Behind the end wall of a switch, a lever on the handle hub pulls a tie rod to the mechanism and stops the hub at ON and OFF. Angles run anticlockwise from the direction of the busway, seen from outside.

- Two 8.7 mm steel standoffs, 16 mm from the hub's axis at 60 and 240 degrees (OFF), join it to the hub. They must be fixed in the lever, since no spanner reaches them.
- The tie rod's M6 stud is 40 mm from the axis, at 240 degrees for OFF and 120 degrees for ON. The hub turns clockwise between them.
- One fixed stop pin, 10 mm thick, stands 46.5 mm from the axis at 101.2 degrees. It must end both movements.
- The pin is plain for 5.8 mm behind the disc on which the lever lies.
- Working load: 17 N m, which is 425 N on the rod. Against the stop: 150 N on a 230 mm handle, 34.5 N m.
- 2,000 a year.

With a single pin for both stops, the lever needs two arms. One carries the tie rod and meets the pin at ON. The other, a plain tail 157.6 degrees away, meets it at OFF. Both are 20 mm wide, so at each end an arm's flank lies 10 mm from its centre line and touches the 10 mm pin squarely.

The arms reach 51 mm, enough to bear on the pin 44 mm out. There 34.5 N m makes 780 N. Where the arm leaves the 27 mm radius hub disc, 780 N x 19 mm on a section 20 mm deep and 3 mm thick gives about 75 MPa. So 3 mm S355 is ample, and it fits the plain length of the pin.

The standoffs and the rod's stud are clinched into the plate, which spares nuts behind the wall. The two 8.7 mm holes for the standoffs and the 6 mm stud hole are drilled, since clinching allows them only about 0.08 mm over size and nothing under; the outline is laser cut. The lever stays flat, and is tumbled and zinc plated.

The model, in OpenSCAD:

```openscad
// End lever. Its arm meets the stop rivet at ON, its tail at OFF.

$fn = 96;

PLATE = 3;
CLINCH6 = 6;
POST = 10;
eps = 0.01;

function polar(r, angle) = [r * cos(angle), r * sin(angle)];
function turned(points, angle) =
    [for (p = points) polar(norm(p), atan2(p[1], p[0]) + angle)];

HUB_PCR = 16;
HUB_HOLES = [for (k = [0:3]) polar(HUB_PCR, 45 + 90 * k)];
HUB_SCREWS = [HUB_HOLES[0], HUB_HOLES[2]];
STANDOFF_D = 8.7;
END_TURN = 15;
THROW = 120;
CRANK_R = 40;
LEVER_HALF = 10;
END_PIN = polar(CRANK_R, 180 + THROW / 2);
END_STOP = turned([[44, -LEVER_HALF - POST / 2]], 180 - THROW / 2)[0];

w = LEVER_HALF;
reach = CRANK_R + 11;
tail = 2 * atan2(END_STOP[1], END_STOP[0]) - 180 + THROW / 2;

// Strip from y = 0 to length, its far corners rounded by r.
module tongue(x0, x1, length, r) {
    hull() {
        translate([x0, 0]) square([x1 - x0, length - r]);
        for (x = [x0 + r, x1 - r])
            translate([x, length - r]) circle(r);
    }
}

module bore(points, d, z0, z1) {
    for (p = points)
        translate([p[0], p[1], z0 - eps])
            cylinder(d = d, h = z1 - z0 + 2 * eps);
}

difference() {
    linear_extrude(PLATE) {
        circle(27, $fn = 192);
        for (turn = [180 + THROW / 2, tail])
            rotate(turn - 90) tongue(-w, w, reach, 5);
    }
    bore(turned(HUB_SCREWS, END_TURN), STANDOFF_D, 0, PLATE);
    bore([END_PIN], CLINCH6, 0, PLATE);
}
```
